Inside each fork of a pallet truck a push rod with 967 mm between its pins carries 21 kN in compression, and this part is its long middle. It is welded at one end to the shoulder of a steel stud, 154 mm from that pin, whose spigot is 21.7 mm in diameter and 12 mm long, and at the other to a steel block 30 mm high, 15 mm from its pin. The room around it is 33 mm high and 80 mm wide; the finished rod must resist rust without repainting, because it is out of reach once fitted, and 400 are needed a year.

A long strut in low room calls for a hollow section that uses the height. Box section 40 wide by 30 high with 4 mm walls, in S355, is sawn to 798 mm, which is 967 − 154 − 15.

It buckles first in the vertical direction. With about 53,000 mm⁴ there, π² × 210,000 × 53,000 / 967² gives some 117 kN for a rod of this section throughout. The slimmer threaded end lowers that, which is why I keep a wide margin over 21 kN.

The bore is 22 mm high, so the stud's spigot drops in and centres itself in height for welding.

Zinc plating protects the rod where no brush can reach. Both ends are closed by welds, so an 8 mm hole in the underside, 20 mm from each end, vents the welding and lets the plating baths run through and drain.

The model, in build123d:

```python
"""Rod tube, drawn upright: z runs from the stud's shoulder to the block, and +x is the underside of the fitted rod."""

import math
from functools import cache
from build123d import *

def sin(a):
    return math.sin(math.radians(a))


def cos(a):
    return math.cos(math.radians(a))


FORK_TOP = 180
ARM_PIVOT = (-845, -58)
ARM_L = 130
EAR_L = 37
EAR_LEAN = 15
ROLLER_D = 80
ARM_ANGLE = math.degrees(math.asin((FORK_TOP + ARM_PIVOT[1] - ROLLER_D / 2) / ARM_L))
EAR = (EAR_L * sin(EAR_LEAN), EAR_L * cos(EAR_LEAN))
ROCKER = (95, 5)
LINK_L = 180
LINK_LOW = 150
CRANK_L = 60
CRANK_LEAN = 22
LINK_ANGLE = math.degrees(math.asin((FORK_TOP + ROCKER[1] - LINK_LOW) / LINK_L))
CRANK_PIN = (CRANK_L * sin(CRANK_LEAN), -CRANK_L * cos(CRANK_LEAN))
ROD_BOX = (30, 40)
ROD_WALL = 4
ROD_HEAD = 30
ROD_VENT, ROD_VENT_AT = 8, 20  # underneath, at both ends, so that the plating baths run through and drain
STUD_TIP = 90
STUD_THREAD = 54
STUD_COLLAR = 10
CUT = Mode.SUBTRACT


def barrel_x(d, x0, x1, at=((0, 0),), mode=Mode.ADD):
    with Locations(*[((x0 + x1) / 2, y, z) for y, z in at]):
        Cylinder(d / 2, x1 - x0, rotation=(0, 90, 0), mode=mode)


FRAME = Pos(0, 0, FORK_TOP)
ROCKER_PLACE = FRAME * Pos(ROCKER[0], 0, ROCKER[1]) * Rot(0, LINK_ANGLE, 0)
ARM_PLACE = FRAME * Pos(ARM_PIVOT[0], 0, ARM_PIVOT[1]) * Rot(0, -ARM_ANGLE, 0)
ROD_HEEL, ROD_TOE = (ROCKER_PLACE * Pos(CRANK_PIN[0], 0, CRANK_PIN[1])).position, (ARM_PLACE * Pos(EAR[0], 0, EAR[1])).position
ROD_L = (ROD_TOE - ROD_HEEL).length
ROD_FROM = STUD_TIP + STUD_THREAD + STUD_COLLAR
ROD_TUBE_L = ROD_L - ROD_FROM - ROD_HEAD / 2


@cache
def make_rod_tube():
    with BuildPart() as tube:
        with BuildSketch():
            RectangleRounded(*ROD_BOX, 2 * ROD_WALL)
            offset(amount=-ROD_WALL, mode=CUT)
        extrude(amount=ROD_TUBE_L)
        barrel_x(ROD_VENT, 0, ROD_BOX[0], [(0, ROD_VENT_AT), (0, ROD_TUBE_L - ROD_VENT_AT)], CUT)  # vent and drain
    return tube.part


result = make_rod_tube()
```
